The base of a tabletop robot arm carries the shoulder drive and lets the cables in. Origin: shoulder axis at table level, +x forward, mm.
- Table: M8 bolts at x −96 and 44, y ±63; 6 mm dowels at x −26, y ±63.
- Shoulder ring: seats at z 147, 109 across up to z 176, 88 pilot 4 deep, twelve M4 on 98 from 15°. Its motor hangs inside, 82 across with its plugs, down to z 68.
- Cable bracket: face at x −132; M4 at y ±48.5, z 39.5 and 64.5; M5 at y ±14, z 134. Connector and cables enter 66 wide, z 21 to 122.
- Arm: underside z 185. Its 17 mm stop pin, 66 from the axis, tip z 162, must be stopped at ±134° (44 J).
- Zero plate: 25 x 14 at x 53.5; M3 at y ±7, z 140.
- Battery hatch, +y side: M3 on 84 x 64 about x −66, z 76; board 70 x 50.
- 1,000 a year.

The drive needs a closed column and the cables a hollow box behind it, so I cast both as one A356 piece in sand. It parts on the middle plane with 1.2° of draft. One core forms the inside and is held through the top, the rear and the hatch window. A second, small core forms the dip between the two front bolt pads, which the mould couldn't draw.

Walls are 5 mm and the floor 6 mm thick. The foot is 15 mm high, with 18 mm pads under the bolt heads. A 3 mm relief leaves two strips 18 mm wide to stand on, so a slightly crowned table doesn't rock it.

Under the ring, the column's rim thickens inward to 16 mm deep, enough for M4 threads 11.5 mm deep. The rear frame is 14 mm deep for the bracket's screws.

The stop lug is cast on behind the column, 78 mm wide, so that its two ends meet the pin at 134°. Its top, at z 172.5 at the ends and 173.3 in the middle with the draft, passes 11.7 mm under the arm, and its front is cut to a 56 mm radius to clear the ring. Machined faces get 1.5 mm of stock.

The part in build123d (millimetres):

```python
"""Base."""

import math
from functools import cache
from build123d import *

PITCH = {3: 0.5, 4: 0.7, 5: 0.8, 8: 1.25}
CLEAR = {3: 3.4, 4: 4.5, 5: 5.5, 8: 9}
EDGE = 0.5  # lead-in chamfers
STOCK = 1.5  # on cast faces that are machined
DRAFT = 1.2  # castings parted on the middle plane
COLUMN_D, COLUMN_TOP, COLUMN_BORE = 109, 147, 88
COLUMN_RIM = 16  # depth of the flange inside the column's top
BASE_REAR, BOX_TOP, BOX_ROUND = -132, 144, 8
BASE_WALL, BASE_FLOOR = 5, 9
FOOT_W, FOOT_H, FOOT_ROUND, FOOT_COVE, PAD_H, PAD_L = 144, 15, 9, 2, 18, 22
RELIEF_W, RELIEF_H, PAD_GAP = 108, 3, 104
FOOT_X, FOOT_Y = (-96, 44), 63  # M8 on 140 x 126
FOOT_HOLES = [(x, s * FOOT_Y) for x in FOOT_X for s in (-1, 1)]
FOOT_DOWELS, FOOT_DOWEL_D, FOOT_DOWEL_DEPTH = [(-26, -FOOT_Y), (-26, FOOT_Y)], 6, 8
LUG_X, LUG_W, LUG_TOP, LUG_CLEAR, LUG_ROUND = (-62, -45), 78, 172.5, 112, 2  # J1 stop lug
REAR_OPENING_W, REAR_OPENING_Z, REAR_FRAME = 86, (19, 126), 14
ZERO_X = 53.5
ZERO_W = 25
ZERO_H = 14
ZERO_PITCH = 14
MARK_AT, MARK_D, MARK_LINE, MARK_H = (-103, 50), 27, 1.6, 0.7  # cast earth sign
HATCH_AT = (-66, 76)
HATCH_WINDOW = (76, 56)
HATCH_PITCH = (84, 64)
PANEL_Z = 134
BRACKET_CONES = [(s * 48.5, z) for z in (39.5, 64.5) for s in (-1, 1)]
BRACKET_BOLTS = [(s * 14, PANEL_Z) for s in (-1, 1)]
RING_SPIGOT = 4
RING_PCD = 98
RING_SCREWS = 12
UP, DOWN = (Align.CENTER, Align.CENTER, Align.MIN), (Align.CENTER, Align.CENTER, Align.MAX)


def tan(degrees):
    return math.tan(math.radians(degrees))


def polar(r, degrees, about=(0, 0)):
    return about[0] + r * math.cos(math.radians(degrees)), about[1] + r * math.sin(math.radians(degrees))


def circle_of(pcd, count, start=0):
    return [polar(pcd / 2, start + 360 * k / count) for k in range(count)]


def corners(pitch, about=(0, 0)):
    return [(about[0] + a * pitch[0] / 2, about[1] + b * pitch[1] / 2) for a, b in ((-1, -1), (1, -1), (1, 1), (-1, 1))]


def grown(points, by):
    """An anticlockwise outline with each side moved out; by is one distance, or one a side."""
    by, out = by if isinstance(by, (list, tuple)) else [by] * len(points), []
    for k, p in enumerate(points):
        u, v = ((Vector(*b[:2]) - Vector(*a[:2])).normalized() for a, b in ((points[k - 1], p), (p, points[(k + 1) % len(points)])))
        shift = (u * by[k] - v * by[k - 1]) / u.cross(v).Z
        out.append((p[0] + shift.X, p[1] + shift.Y, *p[2:]))
    return out


def outline(points, radius=0):
    """A face through (x, y) or (x, y, corner radius)."""
    face = Face(Wire.make_polygon([p[:2] for p in points]))
    for p in points:
        if r := p[2] if len(p) > 2 else radius:
            face = face.fillet_2d(r, [face.vertices().sort_by_distance(p[:2])[0]])
    return face


def side(y):
    """The plane at y, with x and z as its axes."""
    return Plane.XZ.offset(-y)


def drafted(points, half):
    """A side outline drawn out to y = +-half, with draft from the middle plane."""
    return Solid.make_loft([side(y) * outline(grown(points, -abs(y) * tan(DRAFT))).outer_wire() for y in (-half, 0, half)], True)


def box(x0, x1, y0, y1, z0, z1, mode=Mode.ADD):
    with Locations((x0, y0, z0)):
        Box(x1 - x0, y1 - y0, z1 - z0, align=Align.MIN, mode=mode)


def round_bar(d, z0, z1, at=((0, 0),), mode=Mode.ADD):
    with Locations(*[(x, y, z0) for x, y in at]):
        Cylinder(d / 2, z1 - z0, align=UP, mode=mode)


def bore(d, z0, z1, at=((0, 0),)):
    round_bar(d, z0, z1, at, Mode.SUBTRACT)


def holes(face, at, d, depth):
    """Holes into the plane face, against its normal."""
    with Locations(*[face * Pos(*p) for p in at]):
        Cylinder(d / 2, depth, align=DOWN, mode=Mode.SUBTRACT)


def tap_drill(m):
    return round(m - PITCH[m], 1)


def tap_drill_depth(m, depth):
    return depth + 2 * PITCH[m]


def tapped(face, at, m, depth):
    """Blind threads, with the tap drill running on."""
    holes(face, at, m, depth)
    holes(face, at, tap_drill(m), tap_drill_depth(m, depth))


def reamed(face, at, d, depth):
    """Blind holes for pins, with the drill running on."""
    holes(face, at, d, depth)
    holes(face, at, round(d - 0.2, 1), depth + 1)


def top(z):
    return Plane.XY.offset(z)


def under(z):
    """The plane at z, looking down; y is mirrored in it."""
    return Plane((0, 0, z), (1, 0, 0), (0, 0, -1))


def front(x):
    """Looking along +x; its axes are y and z."""
    return Plane.YZ.offset(x)


def rear(x):
    """Looking along -x; its axes are -y and z."""
    return Plane((x, 0, 0), (0, -1, 0), (-1, 0, 0))


def turn(outside, inside=None, mode=Mode.ADD):
    """Revolves the section between two lathe contours."""
    inside = inside or [(0, outside[0][1]), (0, outside[-1][1])]
    revolve(Plane.XZ * outline([*outside, *inside[::-1]]), Axis.Z, mode=mode)


def prism(face, plane, depth, mode=Mode.ADD, taper=0):
    extrude(plane * face, depth, dir=plane.z_dir, taper=taper, mode=mode)


def rounded(size, radius, about=(0, 0)):
    return outline(corners(size, about), radius)


COLUMN_R = COLUMN_D / 2
FAR_SIDE = Plane((HATCH_AT[0], COLUMN_R, HATCH_AT[1]), (-1, 0, 0), (0, 1, 0))
ZERO_HOLES = [(s * ZERO_PITCH / 2, COLUMN_TOP - ZERO_H / 2) for s in (-1, 1)]


def foot_cove(back):
    """The fillet between the foot and the walls that stand on it."""
    z = FOOT_H + (FOOT_W / 2 - COLUMN_R) * tan(DRAFT)
    r, c = COLUMN_R, FOOT_COVE
    section = outline([(r - 1, z - 1), (r + c + 0.1, z - 1), (r + c + 0.1, z), (r, z, c), (r, z + c + 0.1), (r - 1, z + c + 0.1)])
    with BuildPart() as cove:
        prism(section, front(back), -back)
        revolve(front(0) * section, Axis.Z, -math.degrees(math.acos(PAD_GAP / 2 / COLUMN_R)) - 20)
        mirror(about=Plane.XZ)
    return cove.part


def stop_lug():
    """Meets the J1 stop pin with either end."""
    section = [(LUG_X[0], BOX_TOP - 6), (LUG_X[1], BOX_TOP - 6), (LUG_X[1], LUG_TOP, LUG_ROUND + 1), (LUG_X[0], LUG_TOP, LUG_ROUND + 1)]
    with BuildPart() as lug:
        add(drafted(grown(section, LUG_W / 2 * tan(DRAFT)), LUG_W / 2))
        ends = lug.edges().group_by(Axis.Y)
        fillet([edge for edge in ends[0] + ends[-1] if edge.center().Z > BOX_TOP], LUG_ROUND)
    return lug.part


@cache
def base_outside():
    """The base as cast, before its cores."""
    fall, wide = COLUMN_R * tan(DRAFT), FOOT_W / 2 * tan(DRAFT)
    back, low, toe = BASE_REAR - STOCK - wide, -STOCK - wide, COLUMN_R + wide
    rear_pad, front_pad = FOOT_X[0], FOOT_X[1] - PAD_L / 2 - wide
    foot = [(back - 2, low - 2), (toe, low - 2), (toe, PAD_H + wide), (front_pad, PAD_H + wide), (front_pad, FOOT_H + wide),
            (rear_pad + PAD_L / 2 + wide, FOOT_H + wide), (rear_pad + PAD_L / 2 + wide, PAD_H + wide),
            (rear_pad - PAD_L / 2 - wide, PAD_H + wide), (rear_pad - PAD_L / 2 - wide, FOOT_H + wide), (back - 2, FOOT_H + wide)]
    with BuildPart() as base:
        add(drafted(foot, FOOT_W / 2))
        prism(outline([(back - 4, -FOOT_W / 2), (COLUMN_R + 0.4, -FOOT_W / 2, FOOT_ROUND), (toe + 1, 0), (COLUMN_R + 0.4, FOOT_W / 2, FOOT_ROUND), (back - 4, FOOT_W / 2)]), top(low - 4), 40, Mode.INTERSECT)
        # rear box and column
        prism(outline([(-COLUMN_R, 0), (COLUMN_R, 0), (COLUMN_R, BOX_TOP - fall, BOX_ROUND), (0, BOX_TOP), (-COLUMN_R, BOX_TOP - fall, BOX_ROUND)]), front(back - 2), 2 - back)
        round_bar(COLUMN_D, 0, COLUMN_TOP + STOCK + 3)
        add(foot_cove(back - 2))
        add(drafted([(back, low), (toe + 5, low), (toe + 5, COLUMN_TOP + STOCK + fall), (back, COLUMN_TOP + STOCK + fall)], FOOT_W / 2 + 1), mode=Mode.INTERSECT)
        # stop lug, and the pad under the zero plate
        add(stop_lug())
        add(drafted([(COLUMN_R - 5, COLUMN_TOP - ZERO_H - 0.3), (ZERO_X + STOCK, COLUMN_TOP - ZERO_H - 0.3), (ZERO_X + STOCK, COLUMN_TOP + 1), (COLUMN_R - 5, COLUMN_TOP + 1)], ZERO_W / 2))
        # earth sign
        with BuildSketch(Plane((MARK_AT[0], -COLUMN_R, MARK_AT[1]), (1, 0, 0), (0, -1, 0))):
            Circle(MARK_D / 2)
            Circle(MARK_D / 2 - MARK_LINE, mode=Mode.SUBTRACT)
            with Locations((0, 4)):
                Rectangle(MARK_LINE, 11)
            for length, drop in ((15, 1.5), (10, 5.2), (5, 8.9)):
                with Locations((0, -drop)):
                    Rectangle(length, MARK_LINE)
        extrude(amount=MARK_H)
    return base.part


@cache
def base_room(prints=30):
    """The inside of the base, run out through its three openings."""
    r, x0 = COLUMN_R - BASE_WALL, BASE_REAR + REAR_FRAME
    with BuildPart() as room:
        with BuildSketch(top(BASE_FLOOR)):
            with BuildLine():
                FilletPolyline((0, r), (x0, r), (x0, -r), (0, -r), radius=3)
                ThreePointArc((0, -r), (r, 0), (0, r))
            make_face()
        extrude(amount=COLUMN_TOP - COLUMN_RIM - BASE_FLOOR)
        fillet(room.edges().group_by(Axis.Z)[0] + room.edges().group_by(Axis.Z)[-1], 2.5)
        roof = BOX_TOP - BASE_WALL - 1
        with BuildPart(mode=Mode.ADD) as vault:
            box(x0, -COLUMN_R, -r, r, roof - 20, roof)
            fillet(vault.edges(), 3)
        round_bar(COLUMN_BORE - 2 * STOCK - 1, COLUMN_TOP - COLUMN_RIM - 1, COLUMN_TOP + prints)
        low, high = REAR_OPENING_Z
        prism(rounded((REAR_OPENING_W, high - low), 6, (0, (low + high) / 2)), front(BASE_REAR - prints), prints + REAR_FRAME + 1)
        prism(rounded(HATCH_WINDOW, 6), FAR_SIDE.offset(-BASE_WALL - 1), BASE_WALL + 1 + prints / 2)
    return room.part


@cache
def base_toe():
    """The dip between the two front bolt pads."""
    with BuildPart() as toe:
        box(FOOT_X[1] - PAD_L, COLUMN_R + 25, -PAD_GAP / 2, PAD_GAP / 2, FOOT_H + 0.4, FOOT_H + 30)
        bore(COLUMN_D, 0, COLUMN_TOP)
    return toe.part


with BuildPart() as base:
    add(base_outside())
    add([base_room(), base_toe()], mode=Mode.SUBTRACT)
    # foot: face, relief, bolt and dowel holes
    box(-200, 100, -100, 100, -10, 0, Mode.SUBTRACT)
    box(-200, 100, -RELIEF_W / 2, RELIEF_W / 2, 0, RELIEF_H, Mode.SUBTRACT)
    bore(CLEAR[8], 0, PAD_H + 2, FOOT_HOLES)
    reamed(under(0), FOOT_DOWELS, FOOT_DOWEL_D, FOOT_DOWEL_DEPTH)
    # seat of the shoulder ring
    bore(LUG_CLEAR, COLUMN_TOP, LUG_TOP + 5)
    turn([(COLUMN_BORE / 2, COLUMN_TOP - RING_SPIGOT - 1), (COLUMN_BORE / 2, COLUMN_TOP - EDGE), (COLUMN_BORE / 2 + EDGE, COLUMN_TOP)], mode=Mode.SUBTRACT)
    tapped(top(COLUMN_TOP), circle_of(RING_PCD, RING_SCREWS, 15), 4, 11.5)
    # rear face for the bracket
    box(-200, BASE_REAR, -100, 100, 0, 200, Mode.SUBTRACT)
    tapped(rear(BASE_REAR), BRACKET_CONES, 4, 8.5)
    holes(rear(BASE_REAR), BRACKET_BOLTS, 5, REAR_FRAME + 1)
    # zero plate and battery hatch
    box(ZERO_X, 70, -30, 30, COLUMN_TOP - ZERO_H - 1, COLUMN_TOP + 5, Mode.SUBTRACT)
    tapped(front(ZERO_X), ZERO_HOLES, 3, 6.5)
    holes(FAR_SIDE, corners(HATCH_PITCH), 3, BASE_WALL + 1)

result = base.part
```
